- Links guide blocks, ball nut and carriage plate of a shuttle that runs under a fixed cover. 120 a year.
- Datum: the blocks' top faces z 0; travel along y.
- Four blocks, 34 × 57 mm, centred at x ±38, y ±42; M4 threads 26 mm apart each way. One pair needs a side reference.
- Nut block: top at z 22, 38 mm wide, y −48 to −8; M4 threads at x ±14, y −42 and −28. The nut's flange, 48 mm wide, reaches z 21 and y 2. The ball screw's axis is at z 1.
- Bed walls: inner faces x ±58, tops z 10.
- Cover: out to x ±54; underside z 34 in the middle, 33 at x 32, 25 at x 38 to 46.
- Carriage plate: underside z 42, M5 screws at x ±60, y ±45.
- Drive force: 1,000 N peak.

The carriage lies above the cover and the guides below it, so the section has to reach round the cover's edges. I mill it from a block of 6061, with the blocks' face and the channel first, so that one set-up fixes the guides.

- A 20 mm thick shelf lies on the blocks. Its length of 142 mm just covers both pairs.
- Wings from x 55 to 65 rise past the cover with 1 mm to spare and carry the plate at z 42. They start at z 12, 2 mm above the bed's walls.
- A 40 mm channel takes the nut block under a 7 mm roof. A pocket of 52 × 32 mm widens it for the nut's flange.
- A lip, 3 mm deep, runs along one side and is the reference for one pair of blocks; the other pair finds its own line.

The nut block's four screws share the 1,000 N, 250 N each across the joint. The force acts on the ball screw's axis, 21 mm below the joint, so it also tips the nut block with 21 N m. About the block's edge at y −48, with the screws 6 and 20 mm away, that pulls at most 21,000 × 20 / (2 × (6² + 20²)) = 480 N on a screw. An M4 tightened to 2.8 N m clamps with about 3.5 kN, far above that pull, and the friction under all four, 0.15 × 14 kN = 2.1 kN, holds the 1,000 N. All screw heads are sunk, clear of the cover.

The model, in FreeCAD:

```python
"""Slider. z is 34 higher here than in the brief: the blocks' top faces lie on z 34."""

import FreeCAD as App
import Part
from FreeCAD import Vector

UP = Vector(0, 0, 1)
DOWN = Vector(0, 0, -1)
BACK = Vector(0, 1, 0)


def grid(xs, ys, zs):
    """Every point with one of these x, y and z."""
    return [Vector(x, y, z) for x in xs for y in ys for z in zs]


def pair(half):
    return (-half, half)


def moved(points, way, by):
    return [p + way * by for p in points]


PITCH = {3: 0.5, 4: 0.7, 5: 0.8, 6: 1, 8: 1.25, 10: 1.5, 12: 1.75, 16: 2}
TAP_DRILL = {3: 2.5, 4: 3.3, 5: 4.2, 6: 5, 8: 6.8, 10: 8.5, 12: 10.2, 16: 14}
CLEAR = {3: 3.4, 4: 4.5, 5: 5.5, 6: 6.6, 8: 9, 10: 11}
COUNTERBORE = {3: 6.2, 4: 7.6, 5: 9.5, 6: 11, 8: 14.5}
SHUTTLE_HALF = 65
BED_LEDGE = 10
SLIDER_LIP = 3
GUIDE_X = 38
BLOCK, BLOCK_PITCH, BLOCK_Y = (34, 57, 24), 26, 42
SLIDER_L = 142
SLIDER_Z = 34
SLIDER_TOP = 76
SLIDER_ROOF = (32, 63)
SLIDER_CHANNEL = (20, 56)
SLIDER_WING, SLIDER_SHELF, SLIDER_SEAT = (55, 46), 54, 43
NUT_BLOCK_SCREWS, NUT_BLOCK_GRIP = grid(pair(14), (-42, -28), [SLIDER_CHANNEL[1]]), 3  # their play lets the nut find the screw's line
WING_SCREWS = grid(pair(60), pair(45), [SLIDER_TOP])


def symmetric(half):
    """The corners of a shape from those on its +u side."""
    return half + [(-u, v) for u, v in reversed(half) if u]


def prism(corners, start, end):
    """Extrudes an outline in x, z along Y."""
    points = [Vector(x, start, z) for x, z in corners]
    face = Part.Face(Part.makePolygon(points + points[:1]))
    return face.extrude(BACK * (end - start))


def block(x0, x1, y0, y1, z0, z1, r=0):
    box = Part.makeBox(x1 - x0, y1 - y0, z1 - z0, Vector(x0, y0, z0))
    if r:
        box = box.makeFillet(r, [e for e in box.Edges if e.BoundBox.ZLength > 1])
    return box


def hole(shape, points, way, d, depth):
    """Holes into a face that looks along way."""
    return shape.cut([Part.makeCylinder(d / 2, depth, p, way * -1) for p in points])


def tapped(shape, points, way, m, depth):
    """Blind threads, drilled three pitches deeper."""
    shape = hole(shape, points, way, TAP_DRILL[m], depth + 3 * PITCH[m])
    return hole(shape, points, way, m, depth)


def counterbored(shape, points, way, m, seat, depth):
    shape = hole(shape, points, way, CLEAR[m], depth)
    return hole(shape, points, way, COUNTERBORE[m], seat)


BLOCK_HOLES = grid(pair(BLOCK_PITCH / 2), pair(BLOCK_PITCH / 2), [BLOCK[2]])
BLOCKS = grid(pair(GUIDE_X), pair(BLOCK_Y), [BED_LEDGE])
BLOCK_SCREWS = [Vector(b.x + h.x, b.y + h.y, SLIDER_SEAT) for b in BLOCKS for h in BLOCK_HOLES]


def make_slider():
    (channel, ceiling), (roof_x, roof_z), (wing, under) = SLIDER_CHANNEL, SLIDER_ROOF, SLIDER_WING
    half = [(channel, ceiling), (channel, SLIDER_Z), (wing + 2, SLIDER_Z), (wing + 2, under), (SHUTTLE_HALF, under), (SHUTTLE_HALF, SLIDER_TOP), (wing, SLIDER_TOP),
            (wing, SLIDER_SHELF), (roof_x, SLIDER_SHELF), (roof_x, roof_z)]
    p = prism(symmetric(half), *pair(SLIDER_L / 2))
    p = p.fuse(block(GUIDE_X + BLOCK[0] / 2, wing + 2, *pair(SLIDER_L / 2), SLIDER_Z - SLIDER_LIP, SLIDER_Z)).removeSplitter()
    p = p.cut(block(-26, 26, -16, 16, SLIDER_Z, ceiling, 6.5)).removeSplitter()
    p = hole(p, BLOCK_SCREWS, UP, CLEAR[4], SLIDER_SEAT - SLIDER_Z)
    p = hole(p, BLOCK_SCREWS, DOWN, COUNTERBORE[4], roof_z - SLIDER_SEAT)
    p = counterbored(p, moved(NUT_BLOCK_SCREWS, UP, roof_z - ceiling), UP, 4, roof_z - ceiling - NUT_BLOCK_GRIP, roof_z - ceiling)
    p = tapped(p, WING_SCREWS, UP, 5, 11)
    return p.removeSplitter()


result = make_slider()
Part.show(result)
```
